Behind the front of a robot's white sensor cover sits a stereo camera, and we need the dark, glossy piece that fills the opening round its two lenses. The cover is 3 mm thick and about 244.4 mm in outer radius; its opening is 122.4 × 34.4 mm with fully round ends, in an outer border 3.8 mm wide and 1 mm deep. The lenses are in metal cans of 15.4 mm diameter, 27 mm apart about the opening's middle, which reach out to the cover's skin; the camera's case, 100 × 24 mm, begins 12 mm behind that skin in the middle and 7 mm at its ends. Nothing may stand between lens and room. It is wiped with disinfectant and must not be pushed in or pulled out by hand; 800 a year.

An insert that follows the cover's curve and carries a rim behind it is a job for injection moulding. Polycarbonate gives a tough, glossy face.

The face measures 122 × 34 mm, 0.2 mm clear of the opening all round, and lies 0.5 mm under the cover's skin, where it is less likely to be scraped. Behind the cover a flange 4 mm wider on every side, 2 mm thick, gives the adhesive about 1100 mm² to hold against a push. It also stops the piece from being pulled out.

The back is hollowed, so the face is 2.3 mm thick and not the full depth of the opening. This saves material and evens out the shrinkage.

Two holes of 15.8 mm let the camera's cans through with 0.2 mm of play. The lenses look out directly, so neither reflections nor scratches in a pane can spoil the picture. The deepest point is 5 mm under the skin, 2 mm short of the camera's case at its ends.

The part in CadQuery (millimetres):

```python
"""Window. The cover's axis is z and its front looks toward -y; the opening's middle lies at z = 331."""

import math
import cadquery as cq

WALL = 3
EYE_X = 13.5
EYE_HOLE = 15.8
WAIST_TOP = 295
BAND_Z = 359
LAP = 3
BAND_R = 245
SENSOR_RING = [(243.8, WAIST_TOP), (BAND_R, BAND_Z + LAP)]
WINDOW_Z, WINDOW_W, WINDOW_H, WINDOW_BORDER = 331, 122, 34, 4
THIN_WALL = 2.5


def shell(profile, outer, inner):
    """The round shell between two depths under the skin of a profile."""
    (x0, z0), (x1, z1) = profile
    level = math.hypot(x1 - x0, z1 - z0) / (z1 - z0)  # level distance per unit of depth
    return (
        cq.Workplane("XZ")
        .polyline([
            (x0 - inner * level, z0),
            (x0 - outer * level, z0),
            (x1 - outer * level, z1),
            (x1 - inner * level, z1),
        ])
        .close()
        .revolve(360, (0, 0, 0), (0, 1, 0))
    )


def patch(profile, outer, inner, grow=0):
    """What the window's oblong cuts from the front of a round shell, between two depths under its skin."""
    return (
        cq.Workplane("XZ")
        .center(0, WINDOW_Z)
        .slot2D(WINDOW_W + 2 * grow, WINDOW_H + 2 * grow)
        .extrude(300)
        .intersect(shell(profile, outer, inner))
    )


eyes = (
    cq.Workplane("XZ")
    .pushPoints([(-EYE_X, WINDOW_Z), (EYE_X, WINDOW_Z)])
    .circle(EYE_HOLE / 2)
    .extrude(300)
)

window = (
    patch(SENSOR_RING, 0.5, WALL + 1)
    .union(patch(SENSOR_RING, WALL, WALL + 2, WINDOW_BORDER))  # flange
    .cut(patch(SENSOR_RING, WALL - 0.2, 2 * WALL, -THIN_WALL))
    .cut(eyes)
)

result = window
```
